An arrow thrower blows hollow-tailed arrows off fixed pipes. Design the pipe, measuring forward from the floor of its socket. The socket is 10 mm H7 and 14 mm deep, and the pipe is bonded in airtight. The arrow's tail has a 10.3 mm bore and seats 22 mm from the datum. It weighs 107 g and balances 420 mm ahead of its tail. When arrows are loaded, the tail starts 450 mm ahead of its seat and must clear the tip by 20 mm. A 16 mm long tapered nose, made to suit the bore, goes on the front end. Air comes at up to 0.31 MPa, and arrows slide on and off all day. Five are needed a year.

Longer guidance means more push, so the pipe uses all the room there is: 22 + 450 − 20 − 16 = 436 mm.

Drawn 304 tube, 10 × 1 mm, leaves 0.3 mm of play in the tail, and its hard surface resists wear from the arrows. The 8 mm bore passes the air and takes the nose. With an arrow on, the moment at the socket is 0.64 N m, or about 12 MPa in the turned root. The pipe's own sag is about 0.16 mm.

Stock tube at full size leaves no room for adhesive in a 10 mm H7 socket. The root is therefore turned to 9.94 mm over 15 mm, a little more than the socket's depth, with a small lead-in at its end. The rest stays as drawn: the pipe is sawn and its ends are faced.

The model, in build123d:

```python
"""Launch pipe."""

from functools import cache
from build123d import *

PIPE_D = 10
PIPE_WALL = 1
PIPE_LONG = 436
PIPE_SOCKET = 14


def outline(*points, radius=0):
    """A polygon with rounded corners."""
    with BuildSketch() as shape:
        with BuildLine():
            Polyline(*points, close=True)
        make_face()
        if radius:
            fillet(shape.vertices(), radius)
    face = shape.sketch.face()
    return face if face.normal_at().Z > 0 else -face


def turned(*points, mode=Mode.ADD):
    """Revolves a profile of radii and heights about z."""
    revolve(Plane.XZ * outline(*points), Axis.Z, mode=mode)


@cache
def make_launch_pipe():
    with BuildPart() as pipe:
        outside, inside, seat = PIPE_D / 2, PIPE_D / 2 - PIPE_WALL, (PIPE_D - 0.06) / 2
        turned((inside, 0), (seat - 0.3, 0), (seat, 0.8), (seat, PIPE_SOCKET + 1), (outside, PIPE_SOCKET + 1.5), (outside, PIPE_LONG), (inside, PIPE_LONG))
    return pipe.part


result = make_launch_pipe()
```
